- Sits on top of the two wing-support arms of a catapult carriage, where they meet, under the heads of their screws.
- Datum: centre line between the arms.
- Each arm is a flat bar 15 mm wide and 10 mm thick. It starts 1 mm from the datum and runs outward, with 5.5 mm holes at 12 and 32 mm.
- The M5 cap screws have heads 8.5 mm across.
- The deck under the arms ends 42 mm out.
- The wing presses down with up to 240 N on each arm, 263 mm out, which pries the inner ends upward.
- Nothing limits the height here.
- 200 a year; rain and wet grass.

Each arm tips over the deck's edge with 240 × (263 − 42) = 53 N·m. Its two screws, 30 and 10 mm inside that edge, share this, and the inner one takes about 1.6 kN. The plate spreads the heads' pressure over the bars and ties the two loose inner ends together across their gap.

It is a flat 80 × 18 × 5 mm piece, laser-cut from 6061-T6 with four 5.5 mm holes. No other work on its shape is needed. The ends reach 8 mm past the outer holes, so the heads bear fully. The width covers the 15 mm bars with 1.5 mm over on each side. Corners have a 4 mm radius.

CAD program (build123d, mm):

```python
"""Clamp plate."""

from build123d import *

CLEAR = {3: 3.4, 4: 4.5, 5: 5.5, 6: 6.6, 10: 10.5}
OUTRIGGER_W = 15
OUTRIGGER_SCREW_XS = (12, 32)
CLAMP_T, CLAMP_L = 5, 80
SIDES = (1, -1)
OUTRIGGER_SCREWS = [side * x for side in SIDES for x in OUTRIGGER_SCREW_XS]

with BuildPart() as plate:
    with BuildSketch():
        RectangleRounded(CLAMP_L, OUTRIGGER_W + 3, 4)
        with Locations(*[(x, 0) for x in OUTRIGGER_SCREWS]):
            Circle(CLEAR[5] / 2, mode=Mode.SUBTRACT)
    extrude(amount=CLAMP_T)

result = plate.part
```
